- A smooth cover over the nut on a quadcopter's propeller. It carries no lift. The owner takes it off by hand, at roughly 10 N, to change a propeller.
- Datum: the hub's end face, 14.4 mm across; heights outward.
- Under it: a nut with an 8 mm flange, 5.5 mm across flats up to 3.2 mm, 4.6 mm high in all; and a 3 mm thread that ends at 6 mm.
- The hub has two windows, 3.3 mm wide, on opposite sides. Their outer walls are 6.33 mm from the axis at the face and 6.28 mm at the back, 5 mm down, and their inner walls 4.8 mm. Behind them is free space, more than 4 mm deep.
- Spins at up to 4,600 rpm.
- Upside down, the craft stands on its four caps: 0.645 kg with its camera, or 1.6 N on each.
- May stand up to 15 mm above the hub.
- 400,000 a year.

With no lift to carry, the cap only has to stay on, come off by hand and bear 1.6 N when the craft stands upside down, which its rim passes straight to the hub. It is one ABS moulding with two claws and no separate fastener.

The outside is a smooth cone, 12 mm high, whose rim meets the hub's 14.4 mm edge. The wall at the rim is 1.2 mm, which leaves room for the nut's corners and the thread's end.

The claws are about 3 mm wide and 1.05 mm thick. They pass through the windows and catch behind them with 0.4 mm barbs. Going in, each bends 0.37 mm over 5.6 mm of length, a strain of 1.5 x 1.05 x 0.37 / 5.6² = 1.9%. That is high for ABS but brief, so repeated removal needs a test.

The barbs' backs slope instead of standing square, so a firm pull frees them. They lie 35° from the axis. With a modulus of 2,000 MPa, it takes 3 x 1.05² x 2,000 x 0.019 / (6 x 5.6) = 3.7 N to bend each claw; at a friction of 0.3, the two let go at 2 x 3.7 x (0.3 + tan 35°) / (1 - 0.3 x tan 35°) = about 9 N; the 10 N also needs a test. At 55° they would hold too hard: the barbs' crests would lie at 5.3 mm of length, where each claw bends at 3.7 x (5.6 / 5.3)³ = 4.4 N, and the two would let go at 2 x 4.4 x (0.3 + tan 55°) / (1 - 0.3 x tan 55°) = 27 N. Two slides in the mould form the claws' outsides beneath the barbs.

The model, in build123d:

```python
"""Propeller cap. A cover over the nut, which carries no lift. Its two claws snap through the hub's web, and their sloping backs let go at a firm pull by hand.

The origin is at the cap's tip, and z runs toward the hub, whose end face is at z = 12.
"""

import math
from build123d import *

DRAFT = 1
PIN_DRAFT = 0.6
SHAFT_NECK_Z = 12
HUB_Z = (SHAFT_NECK_Z, 21.4)
HUB_WEB_Z = 17
CAP_PROFILE = [(0, 0), (2.7, 1), (4.8, 5), (7.2, HUB_Z[0])]
CAP_WALL, CLAW_Y, CLAW_T, CLAW_W, CLAW_BARB, CLAW_RETURN, CLAW_HEAD = 1.2, 6.25, 1.05, 3, 0.4, 35, 1.8  # the cap's two claws


def slope(degrees):
    return math.tan(math.radians(degrees))


def tapered(sketch, root_z, tip_z, draft=DRAFT):
    """A block on a sketch, which narrows from its root to its tip."""
    with BuildPart() as body:
        extrude(sketch, amount=abs(tip_z - root_z), taper=draft)
        if tip_z < root_z:
            mirror(about=Plane.XY, mode=Mode.REPLACE)
    return body.part.translate((0, 0, root_z))


def prism(outline, root_z, tip_z, inset=0.0, draft=DRAFT):
    with BuildSketch() as plan:
        Polygon(*outline, align=None)
        if inset:
            offset(amount=-inset, kind=Kind.INTERSECTION)
    return tapered(plan.sketch, root_z, tip_z, draft)


def block(x0, x1, y0, y1, root_z, tip_z, draft=DRAFT):
    return prism([(x0, y0), (x1, y0), (x1, y1), (x0, y1)], root_z, tip_z, draft=draft)


(rim_r, rim_z), catch_z, inner_y = CAP_PROFILE[-1], HUB_WEB_Z, CLAW_Y - CLAW_T
crest_z = catch_z + CLAW_BARB / slope(CLAW_RETURN)
with BuildPart() as cap:
    with BuildSketch(Plane.XZ):
        with BuildLine():
            Spline(*CAP_PROFILE, tangents=((1, 0), (0.25, 1)))
            Polyline((rim_r, rim_z), (rim_r - CAP_WALL, rim_z), (3.7, 5.4), (1.9, 2.1), (0, 1.4), (0, 0))
        make_face()
    revolve(axis=Axis.Z)
    with BuildSketch(Plane.YZ):
        barb = [(CLAW_Y, catch_z), (CLAW_Y + CLAW_BARB, crest_z), (CLAW_Y + CLAW_BARB, crest_z + 0.25), (CLAW_Y - 0.3, catch_z + CLAW_HEAD)]
        Polygon((inner_y - 0.1, 8), (CLAW_Y, rim_z - 1.5), *barb, (inner_y + 0.05, catch_z + CLAW_HEAD), align=None)
        mirror(about=Plane.YZ)
    claws = extrude(amount=CLAW_W, both=True, mode=Mode.PRIVATE)
    add(claws & block(-CLAW_W / 2 - 0.05, CLAW_W / 2 + 0.05, -9, 9, 8, catch_z + CLAW_HEAD + 1, PIN_DRAFT))

result = cap.part
```
